Background: a robot's lower arm has a channel in its flat side, 66 mm wide and 50 mm deep, in which a 44 mm cable conduit lies. The conduit needs cover from sparks and knocks over the arm's middle stretch.

Requirements, measured from a point on the channel's centre line:

- Four M8 threads in the arm's side, 50 mm across and 111 mm along the channel from the datum, each way.
- The cover also closes a pocket for an earth screw. It is 36 mm wide and 56 mm long, centred 38 mm to the front and 49 mm down, and it breaks into the channel.
- At its narrowest, the arm's side is flat to 57 mm to the rear and 66 mm to the front, then rounds off and ends at 63 and 72 mm. A clamp's pocket begins 128 mm down.
- It must bear 500 N from a knee or a dropped tool without touching the conduit.
- It comes off for cable service.
- 400 a year.

The conduit lies 6 mm below the arm's surface, so a flat plate clears it and needs no bends. The plate is laser-cut from mild steel S235, tumbled so that its edges don't cut hands or cables, and painted.

It measures 124 x 250 mm. That covers the channel and the earth pocket, stays 1 mm inside the arm's outline and ends 3 mm short of the clamp's pocket. At the narrowest place it overhangs the rounded rear edge by 5 mm. The corners have an 8 mm radius. Four 9 mm holes on 100 x 222 mm take the M8 screws.

Thickness follows from the 500 N. The widest gap is where the earth pocket opens into the channel, about 89 mm. A strip 66 mm wide and 3 mm thick then sees 500 x 89 / 4 / 99 mm³ = 112 MPa, about half of yield, and it bends by a fraction of a millimetre, far less than the 6 mm to the conduit.

The part in CadQuery (millimetres):

```python
"""Cable guard."""

import cadquery as cq

GUARD_W, GUARD_L, GUARD_T = 124, 250, 3
CLEARANCES = {3: 3.4, 4: 4.5, 5: 5.5, 6: 6.6, 8: 9, 10: 11, 12: 13.5, 16: 17.5}

guard = (
    cq.Workplane("XY")
    .rect(GUARD_W, GUARD_L)
    .extrude(GUARD_T)
    .edges("|Z")
    .fillet(8)
    .faces(">Z")
    .workplane(origin=(0, 0, GUARD_T))
    .rarray(GUARD_W - 24, GUARD_L - 28, 2, 2)
    .hole(CLEARANCES[8])
)

result = guard
```
